Inside a robot's elbow, the cables to the wrist come down from their plugs and then wind round a turning tube. They need one fixed point before the tube.

Datum: the first of two M4 threaded holes in a flat seat that faces up. x runs to the second hole, at 18 mm; y toward the tube; z down.

- The seat reaches from y = −5, where a wall rises, to y = 5, where the housing drops away. From about z = 20 down, the housing stands at y = 6 and turns in a 10 mm radius to an end wall at x = −35.
- A rib ends at x = −34; the wall is straight up to x = 25.
- The bundle is 12.3 mm thick. It is tied at x = −18, z = 24, with its near side at y = 11.
- There it leans 28° from the vertical, toward the second hole as it goes down.
- The strap is up to 6 mm wide and must be replaceable.
- The forearm rolls ±190° and tugs at the bundle.
- 600 a year.

The seat faces up and the bundle lies against an upright plane, so the part is an angle: one laser-cut blank of 2 mm S235 with a single bend.

The foot lies on the seat and has two 4.5 mm holes. It stops 0.5 mm short of the wall. The leg hangs down 34 mm below the seat, its outer face at y = 11, where the bundle rests. Behind it 4 mm stay free to the housing at the top and 3 mm at the slots, enough to thread the strap.

Two slots, 7 × 3 mm and 12 mm apart, are turned by 28°, so the strap sits square on the leaning bundle and does not creep along it.

The bracket is 56 mm wide, from x = −31 to 25. That reaches from the tie to both screws and clears the rib by 3 mm. Lower down, the leg's edge clears the housing's rounded corner by 0.8 mm.

Inside the bend the radius is 2 mm. Tumbling rounds the slots for the strap; zinc protects the steel.

The model, in OpenSCAD:

```openscad
// Cable bracket. The brief's datum lies at (244, 63, 84) here; its x runs along +X, its y along -Y and its z along -Z.

$fn = 96;
eps = 0.1;

CLEARANCE = 4.5;  // M4, ISO 273, medium
BRACKET_SEAT = 84;
BRACKET_SCREWS = [[244, 63], [262, 63]];
// the wrist's bundle leaves its tie on a slant and lies in a bow round the drive tube
BRACKET_LEG = 52;
BRACKET_TIE = [226, 60];
BRACKET_SLANT = 28;

BRACKET_SHEET = 2;
BRACKET_BEND = 2;
BRACKET_FOOT = 67.5;
BRACKET_SPAN = [213, 269];
BRACKET_TIP = 50;
BRACKET_SLOTS = circle_of(2, 12, BRACKET_SLANT, BRACKET_TIE);

t = BRACKET_SHEET;
r = BRACKET_BEND;

function polar(r, degrees, centre = [0, 0]) = centre + r * [cos(degrees), sin(degrees)];

function circle_of(count, d, start = 0, centre = [0, 0]) =
    [for (k = [0 : count - 1]) polar(d / 2, start + k * 360 / count, centre)];

function arc(r, from, to, centre, steps = 24) =
    [for (k = [0 : steps]) polar(r, from + k * (to - from) / steps, centre)];

module slot(length, width, centre, turn = 0) {
    translate(centre) rotate(turn) hull()
        for (x = [-1, 1])
            translate([x * (length - width) / 2, 0]) circle(d = width);
}

module side() {
    bend = [BRACKET_LEG + t + r, BRACKET_SEAT - r];
    polygon(concat(
        [[BRACKET_LEG, BRACKET_TIP], [BRACKET_LEG + t, BRACKET_TIP]],
        arc(r, 180, 90, bend),
        [[BRACKET_FOOT, BRACKET_SEAT], [BRACKET_FOOT, BRACKET_SEAT + t]],
        arc(r + t, 90, 180, bend)
    ));
}

difference() {
    translate([BRACKET_SPAN[0], 0, 0]) rotate([90, 0, 90])
        linear_extrude(BRACKET_SPAN[1] - BRACKET_SPAN[0]) side();

    for (p = BRACKET_SLOTS)
        rotate([90, 0, 0]) translate([0, 0, -60])
            linear_extrude(20) slot(7, 3, p, 90 + BRACKET_SLANT);

    for (p = BRACKET_SCREWS)
        translate([p[0], p[1], BRACKET_SEAT - eps])
            cylinder(d = CLEARANCE, h = t + 2 * eps);
}
```
